On our outdoor pole-mounted breaker, a sprung strut snaps the isolating blades past centre and holds them open or shut with about 5.6 N m. Please design the half at the crank.

- **Pivots:** the crank's 10 mm pin swings 35° either way at 35 mm radius. The strut's fixed pivot lies 117 mm from the same shaft, on the middle of that swing. The pivots are thus 90.6 mm apart at the ends and 82 mm at centre.
- **Crank:** its end is round, 11 mm in radius, and the pin leaves 10.3 mm of length beside it.
- **Other half:** a sleeve with its spring seat 31 mm from the fixed pivot, bored 8 mm, 22 mm deep.
- **Spring:** 18 mm outside, 12.4 mm inside, 48.5 mm free, 22 N/mm.

Rain and dew reach everything. We need 1,500 a year.

The holding torque sets the spring seat. At 21 mm from the pin, the spring is 90.6 − 31 − 21 = 38.6 mm long and pushes 9.9 × 22 = 218 N. On an arm of 26 mm that gives 5.6 N m.

The rod is turned from 18 mm mild steel, the spring's own diameter, and zinc-plated against the rain. Its eye is milled to 10 mm to fit beside the crank. The flats run to 19 mm from the pin, so the full round, which is wider than the gap, stays 8 mm clear of the crank's end. A 2 mm collar remains as the seat.

The guide is 7.85 mm thick and 50 mm long. It enters the sleeve by 11 mm at the ends of the swing and stops 2 mm short of the bore's floor at centre. With the spring at its free length it still enters by 1.5 mm, so the strut holds together while it is fitted.

The model, in OpenSCAD:

```openscad
// Toggle rod.

$fn = 96;
eps = 0.01;

TOGGLE_SEATS = [21, 31];
TOGGLE_D = 18;
TOGGLE_T = 10;
TOGGLE_FLAT = [-10, 19];
TOGGLE_BORE = [8, 22];  // the bore as [diameter, depth]
SIDES = [-1, 1];

EYE_BORE = 10;
EYE_FILLET = 2;
ROD_D = TOGGLE_BORE[0] - 0.15;
ROD_LENGTH = 50;
ROD_CHAMFER = 0.8;

// A flat eye, and a round seat for the spring at that length.
module toggle_eye(length) {
    r = TOGGLE_D / 2;
    bottom = TOGGLE_FLAT[0];
    difference() {
        rotate_extrude()
            polygon(concat(
                [[0, bottom]],
                [for (a = [-90 : 5 : 0])
                    [r - EYE_FILLET + EYE_FILLET * cos(a),
                     bottom + EYE_FILLET + EYE_FILLET * sin(a)]],
                [[r, length], [0, length]]
            ));
        for (s = SIDES)
            translate([-r - 1, s > 0 ? TOGGLE_T / 2 : -r - 1, bottom - 1])
                cube([TOGGLE_D + 2, r + 1 - TOGGLE_T / 2, TOGGLE_FLAT[1] - bottom + 1]);
        rotate([90, 0, 0])
            cylinder(d = EYE_BORE, h = TOGGLE_D + 2, center = true);
    }
}

// The rod, chamfered at its tip.
module rod(d, length, c) {
    translate([0, 0, -eps])
        cylinder(d = d, h = length - c + eps);
    rotate_extrude()
        polygon([
            [0, length - c - eps],
            [d / 2, length - c - eps],
            [d / 2, length - c],
            [d / 2 - c, length],
            [0, length]
        ]);
}

union() {
    toggle_eye(TOGGLE_SEATS[0]);
    translate([0, 0, TOGGLE_SEATS[0]])
        rod(ROD_D, ROD_LENGTH, ROD_CHAMFER);
}
```
